- Last gear of a walking robot's gearbox; it turns the crank's shaft at 106 rpm.
- Datum: its inboard face on the shaft axis.
- Meshes with a 14-tooth pinion, module 0.5, pressure angle 20°, on an axis 12.5 mm away; reduction 36:14.
- Sits on a 2.2 mm steel square with 0.3 mm corners, between the square's shoulder at 0 and the crank's end at 3.9 mm. It must not slip.
- A free-running pinion, 8 mm over its tips, turns 0.1 mm from the inboard face. Its end may carry a gate mark 1 mm wide and 0.5 mm high, 2.45 mm from the axis.
- Torque: 66 mN·m walking, 129 mN·m at stall. Runs dry, indoors.
- Needed: 40,000 a year.

The centre distance and ratio fix 36 teeth. Acetal suits dry gears, and moulding gives teeth and square bore in one shot.

At stall the teeth carry 129/9 = 14.3 N. With a face of 3.2 mm, 14.3/(3.2 × 0.5 × 0.28) gives 32 MPa at the pinion's tooth roots, near 40 with both gears' teeth thinned for backlash. That is within what acetal takes.

A 6.4 mm hub brings the length to 3.9 mm, so the gear fills the space between shoulder and crank. The square bore is 0.05 mm under size, for a press fit, and opens slightly at both mouths.

The inboard face has two recesses, each 0.6 mm deep. A ring groove, 3.6 to 6.4 mm across, lets the neighbour's gate mark go round without rubbing. This gear's own gate sits in a pocket 5.5 mm from the axis, outside the circle where the pinion can touch.

CAD program (CadQuery, mm):

```python
"""Output gear."""

import math
import cadquery as cq

PLAY = 0.1  # on each face of a gear or crank
STEEL_T = 1
CASE_W = 30
SQUARE = 2.2
SQUARE_R = 0.3
PRESS_FIT, SMALL_CHAMFER = 0.05, 0.2
MODULE, PRESSURE_ANGLE, TOOTH_THINNING = 0.5, 20, 0.08
WHEEL_TEETH = 36
OUTPUT_WHEEL_T = 3.2
GATE_SINK = 0.6
GATE_GROOVE = (3.6, 6.4)
WEB_GATE_R, GATE_POCKET_D = 5.5, 2.4  # this gear is gated in a pocket of the wheel, outside the pinion that bears there
OUTPUT_U = 10
WALL_U = CASE_W / 2 - STEEL_T
HUB_D = 6.4
DRAFT = 1


def spur_outline(teeth):
    """Involute teeth, the first on +x."""
    pitch = MODULE * teeth / 2
    base, tip, root = pitch * math.cos(math.radians(PRESSURE_ANGLE)), pitch + MODULE, pitch - 1.25 * MODULE
    involute = lambda r: math.tan(a := math.acos(min(base / r, 1))) - a
    half = lambda r: math.degrees((math.pi * MODULE / 2 - TOOTH_THINNING) / 2 / pitch + involute(pitch) - involute(r))
    at = lambda r, angle: (r * math.cos(math.radians(angle)), r * math.sin(math.radians(angle)))
    start, step = max(base, root), 360 / teeth
    middle = (start + tip) / 2
    outline = cq.Workplane("XY").moveTo(*at(root, -half(root)))
    for k in range(teeth):
        turn = k * step
        if root < start:
            outline = outline.lineTo(*at(start, turn - half(start)))
        outline = (
            outline.threePointArc(at(middle, turn - half(middle)), at(tip, turn - half(tip)))
            .threePointArc(at(tip, turn), at(tip, turn + half(tip)))
            .threePointArc(at(middle, turn + half(middle)), at(start, turn + half(start)))
        )
        if root < start:
            outline = outline.lineTo(*at(root, turn + half(root)))
        outline = outline.threePointArc(at(root, turn + step / 2), at(root, turn + step - half(root)))
    return outline.close()


def drafted_hub(diameter, length, draft=DRAFT):
    """A hub on z = 0 that narrows upward."""
    return cq.Workplane("XY").circle(diameter / 2).extrude(length, taper=draft)


def gate_room():
    """What a wheel's inboard face, on z = 0, gives up: a ring groove for its neighbour's gate and a pocket for its own."""
    return (
        cq.Workplane("XY")
        .circle(GATE_GROOVE[1] / 2)
        .circle(GATE_GROOVE[0] / 2)
        .moveTo(WEB_GATE_R, 0)
        .circle(GATE_POCKET_D / 2)
        .extrude(GATE_SINK)
    )


def square_bore(length):
    """What a press fit on the output shaft's square takes away, from z = 0, with a lead-in at both mouths."""
    side = SQUARE - PRESS_FIT
    sections = [
        cq.Sketch()
        .rect(side + 2 * grown, side + 2 * grown)
        .vertices()
        .fillet(SQUARE_R + grown)
        .reset()
        .moved(cq.Location((0, 0, z)))
        for z, grown in ((0, SMALL_CHAMFER), (SMALL_CHAMFER, 0), (length - SMALL_CHAMFER, 0), (length, SMALL_CHAMFER))
    ]
    return cq.Workplane("XY").placeSketch(*sections).loft(ruled=True)


length = WALL_U - PLAY - OUTPUT_U
result = (
    spur_outline(WHEEL_TEETH)
    .extrude(OUTPUT_WHEEL_T)
    .union(drafted_hub(HUB_D, length))
    .cut(square_bore(length))
    .cut(gate_room())
)
```
